Design the seat that joins a cross beam to the side of a truck beam on a travelling gantry. Datum is the cross beam's axis, at mid-height of the truck beam.

The truck beam is a closed box tube, 177.8 mm high with 4.76 mm walls and corners of 9.5 mm radius; nobody can reach inside. The cross beam ends in a 9.5 mm flange with four 13.5 mm holes, 98 mm apart vertically and 124 mm horizontally. M12 bolts reach 13 mm past the flange. The next cross beam is 180 mm away, with a seat of its own.

Worst load is with one truck dragging: 20 kN along the beam, 1.8 kN·m about the vertical and 1.0 kN·m from weight. The area gets spray. We build 100 a year.

The bolts go in from the cross beam's side only, so the seat itself must hold the thread. The tube's 4.76 mm wall is too thin for M12. I use a 15.88 mm plate of S235, laser-cut, drilled and tapped, then welded to the tube.

The worst bolt sees 20/4 + 1.8/(2 × 0.124) + 1.0/(2 × 0.098) = 17.4 kN. Over 13 mm of M12 thread that is a mean shear of 36 MPa. The plate is thicker than the bolts reach, so they don't bottom on the tube.

At 152 mm high it stays on the flat of the tube's side. At 172 mm wide it leaves 8 mm to the next seat. That slot is 16 mm deep and too narrow for a welding torch, so weld the other three sides and close the two facing edges with sealant before painting. The top and bottom welds can carry the load alone: 20,000/(2 × 172) + 3 × 1,800,000/172² + 1,000,000/(152 × 172) = 279 N/mm at worst, or 93 MPa on a 3 mm throat. A 104 mm hole in the middle takes out 1.1 kg, a third of the plate, and leaves 21 mm of metal to each thread.

The part in FreeCAD (millimetres):

```python
"""Beam pad, drawn flat about the cross beam's axis: x is up, y runs along the truck beam, and z = 0 is the face on the tube."""

import FreeCAD as App
import Part
from FreeCAD import Vector

SLAB = 15.88
SIDES = (-1, 1)
FLANGE_PLATE, FLANGE_BOLTS = (172, 152), (124, 98)


def corners(w, h=None):
    return [(a * w / 2, b * (h or w) / 2) for a in SIDES for b in SIDES]


def holes(d, points, t):
    return [Part.makeCylinder(d / 2, t + 2, Vector(x, y, -1)) for x, y in points]


def plain_plate(size, t, *patterns, r=6):
    """A rectangular plate about its middle; each pattern is (diameter, points)."""
    w, h = size
    plate = Part.makeBox(w, h, t, Vector(-w / 2, -h / 2, 0))
    plate = plate.makeFillet(r, [e for e in plate.Edges if e.BoundBox.ZLength > t / 2])
    for d, points in patterns:
        plate = plate.cut(holes(d, points, t))
    return plate


def make_beam_pad():
    return plain_plate(FLANGE_PLATE[::-1], SLAB, (12, corners(*FLANGE_BOLTS[::-1])), (104, [(0, 0)]))


result = make_beam_pad()
Part.show(result)
```
